Seal the joint between a cast motor cover and the flat steel bracket it screws to, to IP54. The robot has three such covers, and we build 150 robots a year.

Datum is the motor axis, with angles from the flat that faces the robot's centre. The cover's rim is a hexagon, 97 mm across flats, with 8 mm corner radii and a 4 mm wall. In the corners at 30°, 150° and 270° are screw bosses of 5.6 mm radius, centred 50 mm out. Each has a bare metal pad, 8 mm across, which must touch the bracket. The pads hold the rim 0.8 mm off it. On the flat at 0° a rubber grommet fills 24 mm of the rim. Inside, a reducer flange of 86 mm diameter lies on the same bracket face. The seal may go on over the motor before its cables are plugged in.

The pads fix the gap at 0.8 mm, so I choose 1 mm EPDM sheet: it is squeezed by a fifth whatever the screw torque. A flat ring in this quantity is laser-cut, with no tool to make.

The outside follows the rim. The bore is 87 mm, which clears the reducer's flange by 0.5 mm all round and leaves 5 mm of rubber at the middle of each flat.

At the three pads the ring is notched from outside, 8.4 mm wide, so metal meets metal and the cover is earthed. The screws then lie on the wet side of the seal and need no sealing of their own. The narrow place is inside each notch: 2.3 mm of rubber, of which 1.4 mm bears on the boss. That is where I'd look first in a splash test. The ring is closed, with no joint to leak, and so must go over the motor first.

CAD program (CadQuery, mm):

```python
"""Cover gasket."""

import math
import cadquery as cq

GASKET_T = 1
GASKET_BORE = 87
GASKET_NOTCH = 8.4
COVER_SCREW_R = 50
COVER_SCREW_ANGLES = (30, 150, 270)
COVER_FLAT = 48.5
COVER_CORNER_R = 8


def gasket_outline():
    """The cover's rim, notched round its three pads."""
    notches = (
        cq.Workplane("XY")
        .polarArray(COVER_SCREW_R + GASKET_NOTCH / 2, COVER_SCREW_ANGLES[0], 360, len(COVER_SCREW_ANGLES))
        .slot2D(2 * GASKET_NOTCH, GASKET_NOTCH)
        .extrude(GASKET_T)
    )
    return (
        cq.Workplane("XY")
        .polygon(6, 2 * COVER_FLAT / math.cos(math.radians(30)))
        .extrude(GASKET_T)
        .rotate((0, 0, 0), (0, 0, 1), 30)
        .edges("|Z")
        .fillet(COVER_CORNER_R)
        .cut(notches)
    )


bore = cq.Workplane("XY").circle(GASKET_BORE / 2).extrude(GASKET_T)
gasket = gasket_outline().cut(bore)

result = gasket
```
